- Job: toward the tip of a pallet truck's fork, pass load from the two side walls into two lengthwise ribs, over a moving pull rod.
- Datum: the fork's mid-plane, the floor with forks lowered, and the ribs' ends.
- Side walls: 10 mm thick, inner faces at ±80 mm.
- Ribs: 15 mm thick, centred at ±55.5, 45 to 79 mm high at their ends.
- Deck: its underside is at 79 and covers the whole place.
- Rod: ±45.5 mm wide; its eye rises to 58.5 mm as the forks lift.
- Wheel arms, at ±47 to ±67, swing to within 21 mm of the ribs' ends.
- Sensor leads pass beside one wall, up to 42 mm high.
- Load: up to 17.5 kN along the fork in each wall, shared with the welded skin.
- Number: 600 a year.

The part has to reach both walls and both ribs while leaving the middle free. A flat arch does that: one profile, laser-cut from S355 plate and welded in.

It is 160 mm wide to meet the walls. The plate is 18 mm thick, which leaves about 3 mm to the swinging wheel arms. At 20 mm it would leave about 1, which is too little: rolled plate may be 1 mm over size and welding can shift it as much again, so the arms could strike it near full lift. Over the rod the arch is cut up to 63 mm, 4.5 above the raised eye, and is 96 mm wide, so it ends at the ribs' inner faces. The legs stop at 45 mm, level with the ribs and 3 clear of the leads.

If a leg took its wall's whole push, the bending at the rib's outer face would be 17.5 kN × 22 mm / 1,836 mm³ = 210 MPa, 0.6 of yield. The band over the arch is only 16 mm high and relies on the deck welded above it to share the bending.

The part in build123d (millimetres):

```python
"""Fork bridge. X = 0 is the fork's heel: the ribs end at X = -760 and the tip lies toward -X. Y runs from the fork's mid-plane, Z up from the floor."""

import math
from build123d import *

FORK_W = 180
FORK_TOP = 85
FORK_T = 6
CHEEK_T = 10
FORK_SEAM = -760
RIB_T, RIB_Y, FORK_BRIDGE_T, FORK_BRIDGE_Z = 15, 55.5, 18, (63, 45)  # z of the bridge's arch and legs


def both_sides(half):
    """The corners of a symmetric outline from those on its +x side."""
    return [*half, *((-c[0], *c[1:]) for c in reversed(half) if c[0])]


def put_face(edges, mode):
    face = Face(Wire(edges))
    add(face if face.normal_at().Z > 0 else -face, mode=mode)


def outline(*corners, mode=Mode.ADD):
    """Sketches a polygon; a corner (x, y, radius) is rounded."""
    runs = []
    for k, corner in enumerate(corners):
        before, at, after = (Vector(c[:2]) for c in (corners[k - 1], corner, corners[(k + 1) % len(corners)]))
        if len(corner) < 3 or not corner[2]:
            runs.append([at])
            continue
        u, v = (before - at).normalized(), (after - at).normalized()
        half = math.radians(u.get_angle(v)) / 2
        reach = corner[2] / math.tan(half)
        runs.append([at + u * reach, at + (u + v).normalized() * corner[2] * (1 / math.sin(half) - 1), at + v * reach])
    edges = []
    for run, following in zip(runs, runs[1:] + runs[:1]):
        edges += [Edge.make_three_point_arc(*run)] if len(run) == 3 else []
        edges += [Edge.make_line(run[-1], following[0])] if (run[-1] - following[0]).length > 1e-6 else []
    put_face(edges, mode)


inner, outer = RIB_Y - RIB_T / 2, FORK_W / 2 - CHEEK_T
with BuildPart() as bridge:
    with BuildSketch(Plane.YZ.offset(FORK_SEAM)):
        outline(*both_sides([(inner, FORK_BRIDGE_Z[0], 6), (inner, FORK_BRIDGE_Z[1]), (outer, FORK_BRIDGE_Z[1]), (outer, FORK_TOP - FORK_T)]))
    extrude(amount=-FORK_BRIDGE_T)

result = bridge.part
```
